When a technician rolls a gel down onto the cooling plate of an electrophoresis instrument, its front edge needs something to butt against, so that the sample rows land in the right place. The gel with its film is 0.7 mm thick and its front edge is 101 mm long. Two 4 mm pins stand 15.5 mm ahead of that edge, 40 mm to each side of the centre. A sponge strip lies on the gel's surface right up to the edge and must not be held off. The surface underneath is a smooth polyester film that insulates the plate from 400 V and may not be pierced. It sees water, buffer, damp wiping and 65 °C. We use 400 a year.

The stop may not pierce the film below, so it has to be a flat strip that is glued on. I cut it from 0.5 mm PET with a rule die; the same plastic as the surface expands with it when the plate heats.

The thickness is the size that matters. On 0.05 mm adhesive transfer tape the 0.5 mm strip stands 0.55 mm high. It catches the film's edge but stays 0.15 mm below the gel's face, so the sponge strip still rests on the gel; a thicker tape would use up that margin. It is 90 mm long, 5.5 mm short of the gel at each end, which squares the edge well and leaves the corners free to pick up. A width of 5 mm gives the adhesive some area and ends 8.5 mm short of the pins. The corners have a 1 mm radius so that a cloth doesn't lift them.

CAD program (OpenSCAD, mm):

```openscad
// Gel stop.

$fn = 96;

STOP_T = 0.5;

size = [90, 5];
thickness = STOP_T;
r = 1;

linear_extrude(thickness)
    offset(r)
        square([size[0] - 2 * r, size[1] - 2 * r], center = true);
```
